Inside a parts washer's tub this shelf holds the part being scrubbed, up to 400 mm across and 15 kg, or a loose basket of bolts, and lets the cleaner run back into the sump below. It lies loose on ledges along the front, rear and left walls, each with a 7 mm lip that leaves a trough 18 mm wide; front and rear walls are 486 mm apart, each with a stiffening bead that stands 6 mm into the tub, centred 15 mm above the troughs; the tub's corners have a 63 mm radius, the front and rear ledges end 457 mm from the left wall, and everything beyond 560 mm must stay open for pump and drain. The cleaner stands 10 mm below the troughs, the right-hand edge has no support, and the worst load is 200 N of part and scrubbing at the middle of that edge, on each of 10,000 shelves a year.

The open right-hand edge decides the section. 200 N at the middle of a 467 mm span gives 23 N m. A 22 mm flange with 50 mm of deck has a modulus of about 169 mm³, so the stress is near 140 N/mm², against roughly 200 at yield for DC01. A 16 mm flange would reach about 260 and bend.

The shelf is drawn from 1.21 mm sheet as a shallow pan and used upside down, so the same flange stands in the three troughs and the lips keep it there. At 468 mm square it leaves 9 mm to the walls and 3 mm to the beads. Its 36 mm corners just clear the tub's; 25 mm corners would hit them.

The 49 drain holes of 6 mm keep to the middle 162 mm, so the loaded edges stay whole.

Slid fully right on ledges that end at 457 mm, though, the shelf tips: 200 N acts 27 mm beyond them, 5.5 N m against 4.8 from its own weight. The ledges' designer is therefore asked, before the shelf is made, to run the front and rear ones 30 mm further right, to 487 mm from the left wall, with their lips still ending at 457 mm so that the shelf's rounded corners clear them. The flange then bears to about 16 mm from the edge: 3.2 N m against 5.1.

Fingers meet the flange's trimmed edge when the shelf is lifted out, and a sharp one could cut them, so both its sides are rounded by 0.2 mm. The model below shows the shelf alone, without the ledges.

CAD program (FreeCAD, mm):

```python
"""Work shelf. Turned over, it stands with its flange in the three ledges."""

import FreeCAD as App
import Part
from FreeCAD import Vector

SHEET = 1.21
THICK = 1.9
DRAW_R = 3
EDGE_BREAK = 0.2  # on the trimmed edge that a hand meets
TRAY_W = 468
TRAY_R = 36
TRAY_H = 22
TRAY_HOLE_D = 6
TRAY_HOLES = [Vector(26 * i, 26 * j, 0) for i in range(-3, 4) for j in range(-3, 4)]


def pad(length, width, corner, z, height, radius=0):
    """A round-cornered block that rises (or hangs) from z, with its far edge rounded."""
    far = z + height
    block = Part.makeBox(length, width, abs(height), Vector(-length / 2, -width / 2, min(z, far)))
    block = block.makeFillet(corner, [e for e in block.Edges if e.BoundBox.ZLength > abs(height) / 2])
    if radius:
        block = block.makeFillet(radius, [e for e in block.Edges if abs(e.CenterOfMass.z - far) < 0.001])
    return block


def cup_form(length, width, corner, depth, radius, s):
    """What a plain drawn cup encloses, s inside its outer face."""
    return pad(length - 2 * s, width - 2 * s, corner - s, depth, s - depth, radius=radius - s)


def punch(piece, places, d, reach=2 * THICK):
    """Round holes through one wall of the piece."""
    return piece.cut([Part.makeCylinder(d / 2, 2 * reach, p - Vector(0, 0, reach)) for p in places])


def tray_form(s):
    return cup_form(TRAY_W, TRAY_W, TRAY_R, TRAY_H, DRAW_R + SHEET, s)


tray = tray_form(0).cut(tray_form(SHEET))
tray = tray.makeFillet(EDGE_BREAK, [e for e in tray.Edges if abs(e.CenterOfMass.z - TRAY_H) < 0.001])  # both sides of the flange's edge
tray = punch(tray, TRAY_HOLES, TRAY_HOLE_D)

result = tray
Part.show(result)
```
